- Holds a charging socket under the base plate of a rental robot. Pupils plug in daily, and not gently.
- Datum: the socket's axis at the back of the wall it sits in; z toward the plug, y up, x across, mm.
- Base plate: underside at y = 16, M3 holes at x ±10.5, z -11.
- Socket: neck M12 x 1, 14 long, with two flats 11 apart, above and below. Flange 13.8 across in front; nut 14 across flats behind.
- A lead 3 across is already soldered on when the socket is fitted.
- Plug force: allow 40 N along z.
- Room: down to y = -30, 45 wide.
- 500 a year, with no money for a tool.

With no tool allowed, a laser-cut and once-bent piece of 2 mm DC01 does the job, zinc-plated against scratches and damp hands.

The 40 N push acts 15 mm below the foot's middle, so the foot sees 600 N mm at its screws. At 32 mm wide, less two holes, that is 36 MPa, and a hard shove won't bend it. The foot runs 17 mm back from the wall and takes two M3 screws in 3.4 mm holes.

The socket's hole is 12.3 across with flats 11.3 apart. The flats stop the socket from turning when someone tightens the nut or twists the plug.

From the hole a slit 3.5 wide runs down through the lower edge. The soldered lead slips in sideways through it, so nobody has to solder under the car. The wall ends 11 below the axis, enough to back the flange all round apart from the slit. The free corners are rounded to 3 mm.

The model, in FreeCAD:

```python
"""Socket bracket. Origin in the middle of the socket's hole, on the web's back; z runs out toward the plug, y up."""

import FreeCAD as App
import Part
from FreeCAD import Vector

CLEAR = {2: 2.4, 2.5: 2.9, 3: 3.4, 4: 4.5}  # ISO 273 clearance holes, medium
BRACKET_T = 2
BRACKET_BEND_R = 1.5
BRACKET_CORNER = 3
CHARGE_DROP = 16
CHARGE_NECK = 12
CHARGE_FLATS = 11
CHARGE_PLAY = 0.3
CHARGE_SLIT = 3.5
SOCKET_BRACKET_W, SOCKET_BRACKET_L, SOCKET_BRACKET_LOW, SOCKET_BRACKET_SPAN, SOCKET_BRACKET_ROW = 32, 17, 11, 21, 11

under, r = CHARGE_DROP - BRACKET_T, BRACKET_BEND_R
web = Part.makeBox(SOCKET_BRACKET_W, under - r + SOCKET_BRACKET_LOW, BRACKET_T,
                   Vector(-SOCKET_BRACKET_W / 2, -SOCKET_BRACKET_LOW, 0))
top = max(web.Faces, key=lambda f: f.CenterOfMass.y)
bend = top.revolve(Vector(0, under - r, -r), Vector(-1, 0, 0), 90)  # the bend
foot = Part.makeBox(SOCKET_BRACKET_W, BRACKET_T, SOCKET_BRACKET_L - r,
                    Vector(-SOCKET_BRACKET_W / 2, under, -SOCKET_BRACKET_L))
bracket = web.multiFuse([bend, foot]).removeSplitter()

# the free corners of web and foot
corners = [e for e in bracket.Edges
           if abs(e.CenterOfMass.x) > SOCKET_BRACKET_W / 2 - 0.01
           and (e.CenterOfMass.y < -SOCKET_BRACKET_LOW + 0.01 or e.CenterOfMass.z < -SOCKET_BRACKET_L + 0.01)]
bracket = bracket.makeFillet(BRACKET_CORNER, corners)

# its flats keep the socket from turning
flats = CHARGE_FLATS + CHARGE_PLAY
hole = Part.makeCylinder((CHARGE_NECK + CHARGE_PLAY) / 2, BRACKET_T).common(
    Part.makeBox(2 * CHARGE_NECK, flats, BRACKET_T, Vector(-CHARGE_NECK, -flats / 2, 0)))
slit = Part.makeBox(CHARGE_SLIT, SOCKET_BRACKET_LOW, BRACKET_T,
                    Vector(-CHARGE_SLIT / 2, -SOCKET_BRACKET_LOW, 0))  # lets the soldered lead in
bracket = bracket.cut(hole).cut(slit)
for side in (-1, 1):
    bracket = bracket.cut(Part.makeCylinder(CLEAR[3] / 2, BRACKET_T,
                                            Vector(side * SOCKET_BRACKET_SPAN / 2, under, -SOCKET_BRACKET_ROW),
                                            Vector(0, 1, 0)))

result = bracket.removeSplitter()
Part.show(result)
```
